If the blade of our band saw breaks, a switch must notice at once. The blade's tension, 6 kN, runs through a stack of disc springs on a 16 mm rod. When the blade goes, the stack grows by 2.8 mm. Your part sits between the stack and a hydraulic load cell, passes on the 6 kN, and carries that movement to the switch.

From the rod's axis: the springs have a 16.3 mm bore and are 31.5 mm across. The cell's face is flat from 24 to 62 mm diameter. The switch has a roller plunger parallel to the rod, on the springs' side; its middle is 42.6 mm from the axis, and the far end of the roller's contact line 44.1 mm. The taut stack holds the plunger pressed in by 3 mm.

The part may turn on the rod while the tension is set. Oil mist and a little coolant are present. 2,000 a year, one in each saw.

A round disc works at every angle, so it does not matter that it can turn on the rod. An arm reaching out to the switch would need a guide.

The diameter is 92 mm. Its edge lies 46 mm from the axis, 1.9 mm beyond the far end of the roller's contact line. The 16.5 mm bore runs freely on the 16 mm rod, so the disc follows the springs through their 2.8 mm without sticking.

The springs press near the bore, while the cell supports the disc only from 24 mm diameter outward. The disc is sheared at that edge: 6,000 / (π x 24 x 4.76) = 17 N/mm². S235 carries this easily; it is the bending that sets the thickness. With the 6 kN on the edge of the bore and the support at 24 mm, plate theory gives about 320 N/mm² at the bore of a 3.04 mm sheet, and S235 yields at 235: such a disc would give way there and dish. So the disc is 4.76 mm thick, which brings the bending down to 320 x (3.04 / 4.76)² = 131 N/mm²; this is still to be tested. The added thickness lies on the cell's side, so the springs and the switch keep their places. The cell's designer is asked to set the cell 1.7 mm further out on the rod than a 3.04 mm disc would need.

The part is flat, with one hole and no bend, so it is simply cut on the laser and needs no tool. It is tumbled to take off the burrs, since both faces have to lie flat, and phosphated against rust.

The model, in OpenSCAD:

```openscad
// Trip disc.

$fn = 180;

PLATE_THIN = 4.76;  // 3.04 would yield at the bore
ROD_HOLE = 16.5;

eps = 0.01;

module ring(bore, d, h) {
    difference() {
        cylinder(d = d, h = h);
        translate([0, 0, -eps])
            cylinder(d = bore, h = h + 2 * eps);
    }
}

ring(ROD_HOLE, 92, PLATE_THIN);
```
